A syringe clamp hangs on this upright post, which slides and turns by hand. Take the underside of the clamp plate as datum and measure downward.

The plate is 3 mm thick with a 5.3 mm hole; a knob tapped M5, 9 mm deep, sits on it and must draw it tight. The post slides in an 8 mm bore, 20.5 mm long. The bore's top is level with the plate's underside when the clamp is fully down, and 35 mm below it when fully up. A spring seat, with a bore of 8.1 mm, pulls the post down with up to 16 N; its underside must be held 80 mm below the datum. When the clamp is down, the housing floor is 84 mm below the datum. The plate presses on the syringe 26 mm to one side, also with up to 16 N. The upper part gets drips and ethanol. Yearly need: 1,500.

Sliding fit and wet surroundings point to stainless 303, turned, ground on the sliding diameter and blackened. At 7.95 mm the post has 0.05 mm of play in its bore.

The off-centre press bends it with 16 x 26 = 416 N mm, only 8 MPa in the full section. An M5 stud, 10 mm long, passes the plate and enters the knob by 7 mm, so the plate is clamped on the shoulder. A relief of 3.9 mm diameter and 2 mm length at the stud's foot lets the thread run out inside the plate. Even if it took all the bending, it would see about 71 MPa.

A groove, 6 mm in diameter and 0.75 mm wide, begins 80 mm down and takes an E-clip under the spring seat. The post ends 83 mm down: enough metal below the groove, and still 1 mm above the floor with the clamp down. Both ends are chamfered for assembly.

The part in FreeCAD (millimetres):

```python
"""Clamp post."""

import math
import FreeCAD as App
import Part
from FreeCAD import Vector

WALL = 3
DECK = 68
SPACER_L = 4
BLOCK_Z = DECK - WALL + SPACER_L
HOLDER_H = 24.5
VEE_ANGLE, VEE_DEPTH = 120, 6.5
BARREL_D = 32
BARREL_Z = BLOCK_Z + HOLDER_H - VEE_DEPTH + BARREL_D / 2 / math.sin(math.radians(VEE_ANGLE / 2))
POST_D = 8
POST_PLAY = 0.05
PLATE_Z = BARREL_Z + BARREL_D / 2
STUD_D = 5
STUD_L = 10
STUD_RELIEF = (3.9, 2)
CLIP_GROOVE = (6, 0.75)  # for DIN 6799 6
SEAT_Z = 43
SEAT_T = 1.5
CLIP_AT = PLATE_Z - SEAT_Z + SEAT_T  # the clip's groove, below the post's shoulder
POST_L = CLIP_AT + 3

post = Part.makeCylinder((POST_D - POST_PLAY) / 2, POST_L, Vector(0, 0, -POST_L))
post = post.fuse(Part.makeCylinder(STUD_D / 2, STUD_L)).removeSplitter()  # M5
ends = [e for e in post.Edges
        if abs(e.CenterOfMass.z + POST_L) < 1e-4 or abs(e.CenterOfMass.z - STUD_L) < 1e-4]
post = post.makeChamfer(0.5, ends)
for z, (d, width) in ((-CLIP_AT, CLIP_GROOVE), (STUD_RELIEF[1], STUD_RELIEF)):
    base = Vector(0, 0, z - width)
    ring = Part.makeCylinder(POST_D, width, base).cut(Part.makeCylinder(d / 2, width, base))
    post = post.cut(ring)

result = post
Part.show(result)
```
